- Shields a cable breakout on a welding robot's shoulder from spatter and knocks; comes off forwards for service.
- Datum: centre of the front face of the stand that carries it, at the level of the machined pad below.
- Pad: ±38 mm across. Beside it the rough cast roof stands higher, by 2.9 mm at the front and 4.5 mm at 92 mm back.
- Stand: four M3 threads at ±16 mm across, 22 and 66 mm up.
- Breakout behind that face: ±38 mm across, 7.5 to 50.5 mm back, 86 mm high.
- Cable clamp behind the breakout: to 68.5 mm back, 87 mm high with its screw.
- Five leads leave backwards, at several heights.
- Carries only itself, at up to 175°/s of turning.
- Hands touch its edges.
- 400 a year.

Leads leave at the back, so I leave the back open and cover front, sides and top. All four come from one blank of 1.52 mm DC01 steel: the sides and the top are flanges bent from the front panel, with no welding.

The hood is 88 mm wide, 94 deep and 86 high. That gives 4.5 mm beside the breakout, 5.5 mm over the clamp's screw, and about 24 mm of cover beyond the clamp. It ends 8 mm above the pad, because its sides hang beside the pad, over the rough cast roof. At the rear that leaves 8 - 4.5 = 3.5 mm. An edge 5 mm above the pad would leave only 0.5 mm there, and a sand casting can be 1 mm out, so the hood might scrape, or sit too high for its screws.

At the corners, reliefs keep the bends apart. Behind them the sides rise to 0.4 mm under the top, which covers their edges, so from above only the small reliefs at the two front corners stay open. Four 3.4 mm holes take the M3 screws. Tumbling takes the sharpness off the cut edges before powder coating.

CAD program (build123d, mm):

```python
"""Junction hood.

The origin is where the robot's first axis meets the floor; z is up and the hood's front looks to -y.
The brief's datum lies at (6, -120.48, 238).
"""

import math
from collections import namedtuple
from build123d import *

Screws = namedtuple("Screws", "way at points m length grip fine", defaults=(None,))  # heads bear at "at"; the thread begins "grip" lower
CLEARANCE = {3: 3.4, 4: 4.5, 5: 5.5, 6: 6.6, 8: 9, 10: 11}
COUNTERBORE = {3: 6.5, 4: 8, 5: 10, 6: 11, 8: 15}
ACROSS = {"X": Plane.YZ, "Y": Plane.XZ, "Z": Plane.XY}


def polar(radius, angle, centre=(0, 0)):
    return centre[0] + radius * math.cos(math.radians(angle)), centre[1] + radius * math.sin(math.radians(angle))


def corners(u0, u1, v0, v1):
    return [(u0, v0), (u1, v0), (u1, v1), (u0, v1)]


def oblong(u0, u1, v0, v1, r):
    return [(u, v, r) for u, v in corners(u0 + r, u1 - r, v0 + r, v1 - r)]


def inset(outline, by):
    return [(u, v, r - by) for u, v, r in outline]


def sense(way):
    return -1 if way[0] == "-" else 1


def point(axis, at, uv=(0, 0)):
    u, v = uv[:2]
    return {"X": Vector(at, u, v), "Y": Vector(u, at, v), "Z": Vector(u, v, at)}[axis[-1]]


def across(axis, at):
    return Plane(point(axis, at), ACROSS[axis[-1]].x_dir, ACROSS[axis[-1]].z_dir)


def facing(way, at, uv=(0, 0)):
    """A place whose z looks the given way."""
    return Plane(point(way, at, uv), ACROSS[way[-1]].x_dir, point(way, sense(way))).location


def spots(way, at, points):
    return [facing(way, at, uv) for uv in points]


def below(feature, depth):
    """The coordinate that lies so deep under a feature's face."""
    return feature.at - sense(feature.way) * depth


def arcs(outline):
    """For each circle of an outline: where the line arrives, the middle of its arc, where the line leaves, and r."""
    normals = []
    for (u0, v0, r0), (u1, v1, r1) in zip(outline, outline[1:] + outline[:1]):
        normals.append(math.degrees(math.atan2(v1 - v0, u1 - u0) - math.acos((r0 - r1) / math.hypot(u1 - u0, v1 - v0))))
    out = []
    for k, (u, v, r) in enumerate(outline):
        first, last = normals[k - 1], normals[k]
        sweep = (last - first) % 360 if r > 0 else -((first - last) % 360)
        out.append((*(polar(r, a, (u, v)) for a in (first, first + sweep / 2, last)), r))
    return out


def contour(outline):
    """The face inside an outline."""
    if len(outline) == 1:
        return Face(Wire.make_circle(outline[0][2], Plane(outline[0][:2])))
    bends, edges = arcs(outline), []
    for this, following in zip(bends, bends[1:] + bends[:1]):
        edges += [Edge.make_three_point_arc(*this[:3]), Edge.make_line(this[2], following[0])]
    return Face(Wire(edges))


def prism(outline, axis, low, high):
    return Solid.extrude(across(axis, low) * contour(outline), point(axis, high - low))


def holes(way, at, points, d, depth):
    with Locations(*spots(way, at, points)):
        Cylinder(d / 2, depth, align=(Align.CENTER, Align.CENTER, Align.MAX), mode=Mode.SUBTRACT)


def pass_through(screws, head_room=0):
    """Clearance holes, and counterbores if the heads are sunk."""
    holes(screws.way, screws.at, screws.points, CLEARANCE[screws.m], screws.grip)
    if head_room:
        holes(screws.way, below(screws, -head_room), screws.points, COUNTERBORE[screws.m], head_room)


def block(x, y, z):
    return Solid.make_box(x[1] - x[0], y[1] - y[0], z[1] - z[0], Plane((x[0], y[0], z[0])))


def folded(axis, length, u, v, thick, radius):
    """Sheet bent round a rectangle; a piece keeps those of its sides that it has."""
    shape = oblong(*u, *v, radius + thick)
    return prism(shape, axis, *length) - prism(inset(shape, thick), axis, *length)


THIN = 1.52
CORNER_GAP = 0.4  # between the flanges of a folded box
HOOD_X, HOOD_Y, HOOD_Z, HOOD_BEND = (-38, 50), (-122, -28), (246, 332), 1.5  # the lower edge clears the rough cast roof beside the pad by 3.5
HOOD_SCREWS = Screws("-Y", HOOD_Y[0], corners(-10, 22, 260, 304), 3, 5, THIN)

(x0, x1), (y0, y1), (z0, z1) = HOOD_X, HOOD_Y, HOOD_Z
relief = HOOD_BEND + 2 * THIN
with BuildPart() as hood:
    add(folded("Z", (z0, z1 - relief), HOOD_X, (y0, y1 + 20), THIN, HOOD_BEND))
    add(folded("X", (x0 + relief, x1 - relief), (y0, y1 + 20), (z0 - 20, z1), THIN, HOOD_BEND))
    add([block(side, (y0 + relief, y1), (z0, z1 - THIN - CORNER_GAP)) for side in ((x0, x0 + THIN), (x1 - THIN, x1))])  # past the bends the sides rise to the top, and the top covers them
    add(block(HOOD_X, (y0 + relief, y1), (z1 - THIN, z1)))
    add(block(HOOD_X, HOOD_Y, HOOD_Z), mode=Mode.INTERSECT)
    pass_through(HOOD_SCREWS)

result = hood.part
```
